The removable front skin of a delivery robot's body keeps rain and hands out of the cargo frame. From the body's centre, x forward and z from the ground, it continues the side panels, whose edges end at x = 224 in an outline 466 mm wide, from about z = 263 to 548. Below, it presses on a soft seal whose free top is at z = 267; above, a foam strip rests on it. Two upright ribs, 5 mm thick, at y = ±165, carry it from inside. A sensor at x = 220, z = 594 looks forward over its top edge, down to 42.5 degrees below level, and must see past it. It stands outdoors all year and takes light knocks. One goes on each of 100 robots a year.

For 100 a year I vacuum form it from ASA, which stands sunlight, then trim and paint it. The wall is 2.8 mm. The panel is only 56 mm deep over a 466 mm width, so the sheet isn't stretched far.

A flat face would drum and show every wave. This one bows 6 mm across its width, and tucks in by 7 mm towards top and bottom. Both edges turn back as shelves: the lower one presses the seal, the upper one meets the foam. They open by 3 degrees, which lets the panel off its mould, and on top also runs water outward.

The upper edge is rounded to 14 mm for the sensor. A sharp corner would stand about 1.4 mm inside its view; the rounding clears it by about 3 mm. The lower edge has 8 mm. The trimmed edge at x = 225 leaves a 1 mm seam to the side panels.

The model, in FreeCAD:

```python
"""Front panel."""

import math
import FreeCAD as App
import Part
from FreeCAD import Vector

Z = Vector(0, 0, 1)


def sin(angle):
    return math.sin(math.radians(angle))


def cos(angle):
    return math.cos(math.radians(angle))


def tan(angle):
    return math.tan(math.radians(angle))


CORNER_X = 213
CORNER_Y = 172
CORNER_R = 62
CROWN = 4
BODY_Z0, BODY_Z1, BODY_TUCK, FOOT_R, SHOULDER_R = 266, 546, 7, 8, 14
WALL = 2.8
DRAFT = 3
SHELF = 60
FRONT_X = 225


def barrel_section(wall):
    """The body's upright section; x = 0 is its widest line."""
    half = (BODY_Z1 - BODY_Z0) / 2
    side_r = (half**2 + BODY_TUCK**2) / (2 * BODY_TUCK)
    centre = Vector(-side_r, 0, (BODY_Z0 + BODY_Z1) / 2)
    ends = []
    for z, radius, up in ((BODY_Z1, SHOULDER_R, 1), (BODY_Z0, FOOT_R, -1)):
        along = Vector(-cos(DRAFT), 0, up * sin(DRAFT))
        out = Vector(sin(DRAFT), 0, up * cos(DRAFT))
        # the fillet's centre is one radius inside both the slope and the side
        q = Vector(-BODY_TUCK, 0, z) - out * radius - centre
        b = q.dot(along)
        q = q + along * (-b - math.sqrt(b * b - q.dot(q) + (side_r - radius) ** 2))
        fillet_centre = centre + q
        radial = q * (1 / q.Length)
        bisector = out + radial
        bisector = bisector * (1 / bisector.Length)
        on_slope = fillet_centre + out * (radius - wall)
        middle = fillet_centre + bisector * (radius - wall)
        on_side = centre + radial * (side_r - wall)
        shelf = on_slope + along * ((on_slope.x + SHELF) / cos(DRAFT))
        ends.append((shelf, on_slope, middle, on_side))
    top, bottom = ends
    side = Part.Arc(top[3], centre + Vector(side_r - wall, 0, 0), bottom[3])
    return [
        Part.LineSegment(top[0], top[1]).toShape(),
        Part.Arc(top[1], top[2], top[3]).toShape(),
        side.toBSpline().toShape(),
        Part.Arc(bottom[3], bottom[2], bottom[1]).toShape(),
        Part.LineSegment(bottom[1], bottom[0]).toShape(),
    ], top[0], bottom[0]


outer, outer_top, outer_bottom = barrel_section(0)
inner, inner_top, inner_bottom = barrel_section(WALL)
section = Part.Wire(
    outer
    + [Part.LineSegment(outer_bottom, inner_bottom).toShape()]
    + inner[::-1]
    + [Part.LineSegment(inner_top, outer_top).toShape()]
)

# The front of the plan: a round corner, the crowned side, a round corner
arcs = [
    (Vector(CORNER_X, -CORNER_Y, 0), CORNER_R, CROWN - 90, -CROWN),
    (Vector(CORNER_X - CORNER_Y / tan(CROWN), 0, 0), CORNER_R + CORNER_Y / sin(CROWN), -CROWN, CROWN),
    (Vector(CORNER_X, CORNER_Y, 0), CORNER_R, CROWN, 90 - CROWN),
]

faces = []
caps = []
for centre, radius, start, end in arcs:
    profile = section.translated(Vector(radius, 0, 0))
    first = profile.rotated(Vector(0, 0, 0), Z, start).translated(centre)
    last = profile.rotated(Vector(0, 0, 0), Z, end).translated(centre)
    faces += first.revolve(centre, Z, end - start).Faces
    caps += [first, last]
faces += [Part.Face(caps[0]), Part.Face(caps[-1])]
body = Part.makeSolid(Part.Shell(faces))

trim = Part.makeBox(100, 600, 400, Vector(FRONT_X, -300, 200))
panel = body.common(trim)

result = panel
Part.show(result)
```
